This upright is the front member of a panelled bookcase end, seen from outside and holding shelves inside. Heights are from the floor, depths from the case front.

1. It stands on a base at 130 and ends at 2370. A front frame covers it up to depth 12.
2. Three rails meet it at depth 64: 130–201, 695–759 and 2215–2370. Their end tongues are 11.8 long and 5.8 thick, centred in an 18 mm frame.
3. Loose panels fill the gaps between rails. Their 5.5 mm edges reach depth 57 and need 5 mm of room beyond.
4. A fixed shelf (716–738) and the case top (2352–2370) each run 6 mm into the inner face.
5. Loose shelves start at depth 20. Their pins, with 5 mm shanks 11 long, carry 130 N each, at 32 mm steps from 254 to 606 and from 862 to 2174.
6. A ladder support can add 850 N downward.
7. Heated room; 40 a year.

The stile has to join rails, panels and shelves with only butt lines showing outside. I make it of cherry, planed to 52 x 18 and routed, with the grain upright.

One groove, 6 wide and 12 deep, runs the full length of the rear edge. It takes the rails' tongues as a glued joint and leaves the panels their 5 mm of room, so one cutter pass serves both. The top rail is 155 mm wide across its own grain, which crosses the stile's, so its tongue is glued over the upper 75 mm only and can swell downward.

Two housings, 6 deep, take the fixed shelf and the top and leave 12 mm of wood. They break into the groove only where a rail's tongue fills it.

The pin holes are 5 across and 12 deep, which leaves 6 mm behind them. Their row is at depth 40: 20 mm behind the shelf's front edge, so the shelf resists tipping, and 9.5 mm of wood short of the groove. The 850 N is about 1.5 MPa at the fixed shelf's housing, where 552 mm² of wood is left.

The part in FreeCAD (millimetres):

```python
"""Front end stile right, lying on its outer face: x is the height from the floor, y the depth from the case front."""

import FreeCAD as App
import Part
from FreeCAD import Vector

HEIGHT = 2388
CASE_D = 330
T = 18  # boards and plywood
FIT = 0.2  # play of a glued joint
DADO = 6  # depth of dados and rebates
FLOOR_Z = 130
TOP_Z = HEIGHT - T
CASE_Z = (FLOOR_Z, TOP_Z)
SIDE_Y = (T - DADO, CASE_D)
SHELF_T = 22
FIXED_Z = (716, 716 + SHELF_T)
FIXED_DADO = (FIXED_Z[0], FIXED_Z[1] + FIT)
TOP_DADO = (TOP_Z - T, TOP_Z)
PIN_D, PIN_DEPTH, PIN_PITCH = 5, 12, 32  # System 32 shelf-pin holes
PIN_FIRST = 254
PIN_Z = [PIN_FIRST + PIN_PITCH * i for i in (*range(12), *range(19, 61))]
PIN_END_Y = 40  # front row in an end frame
END_OPENING = (64, 266)
FRONT_STILE_Y = (SIDE_Y[0], END_OPENING[0])
GROOVE = (T / 3, 2 * T / 3)
GROOVE_DEPTH = 12


def board(x, y, z=(0, T)):
    return Part.makeBox(
        x[1] - x[0], y[1] - y[0], z[1] - z[0], Vector(x[0], y[0], z[0])
    )


def housing(x, y, depth=DADO, face=T):
    return board(x, y, (face - depth, face))


def end_stile(y, groove, pin_y):
    pins = [
        Part.makeCylinder(PIN_D / 2, PIN_DEPTH, Vector(z, pin_y, T - PIN_DEPTH))
        for z in PIN_Z
    ]
    return (
        board(CASE_Z, y)
        .cut(board(CASE_Z, groove, GROOVE))
        .cut(housing(FIXED_DADO, y))
        .cut(housing(TOP_DADO, y))
        .cut(pins)
        .removeSplitter()
    )


edge = END_OPENING[0]

result = end_stile(FRONT_STILE_Y, (edge - GROOVE_DEPTH, edge), PIN_END_Y)
Part.show(result)
```
